Batteries in a fighting robot need something soft between them and the steel floor of their box. There are two boxes, so two pieces a year.

- The floor inside is 457 × 112 mm, with a 2 mm bend radius along all four edges.
- Four round nuts stand up from it, 11 mm across and 4 mm high. From the middle of the floor they are 37 mm toward the rear and 214 mm toward the front, each 32 mm to either side.
- Three batteries lie on top, covering 453 × 94 mm and weighing 6.6 kg together. Their plastic cases must not rest on the nuts.
- A hard landing multiplies their weight by about seven.
- The piece must stay put while the batteries are lowered in.

A sheet of foam, cut flat and glued down, cushions all three batteries at once. It measures 453 × 108 mm. That keeps it on the flat of the floor, inside the bend radii, so its edges do not ride up.

The thickness follows from the nuts. They stand 4 mm high, and 5 mm of foam holds the cases above them. Resting weight is only 65 N over 426 cm², or 1.5 kPa. A landing raises that to about 11 kPa, and the foam must be firm enough to give less than 1 mm then.

Four 16 mm holes clear the 11 mm nuts by 2.5 mm all round, so a slightly misplaced pad still lies flat. The nuts are the same distance either side of the centre line, so one shape fits both boxes. Laser cutting makes outline and holes together and needs no cutting die.

CAD program (build123d, mm):

```python
"""Floor pad."""

from build123d import *

Z = Vector(0, 0, 1)
SIDES = (-1, 1)  # right, left
REAR_CROSS_X = -251
BATTERY = (151, 94, 65)  # 12 V 7 Ah, lying on its side
BOX_W = 116
BOX_X = -214
SHEET = 2
SHEET_R = 2
FLOOR_PAD = 5
BOX_SCREW_Y = 32
BOX_SCREWS = [(x - BOX_X, j * BOX_SCREW_Y) for x in (REAR_CROSS_X, 0) for j in SIDES]


def span(size, middle=0):
    return middle - size / 2, middle + size / 2


def rectangle(xs, ys):
    return [(xs[0], ys[0]), (xs[1], ys[0]), (xs[1], ys[1]), (xs[0], ys[1])]


corners = rectangle(span(3 * BATTERY[0]), span(BOX_W - 2 * (SHEET + SHEET_R)))
radius = 2
thickness = FLOOR_PAD
holes = [(16, BOX_SCREWS)]

with BuildPart() as plate:
    with BuildSketch() as outline:
        Polygon(*corners, align=None)
        if radius:
            fillet(outline.vertices(), radius)
        for d, places in holes:
            with Locations(*places):
                Circle(d / 2, mode=Mode.SUBTRACT)
    extrude(amount=thickness, dir=Z)

result = plate.part
```
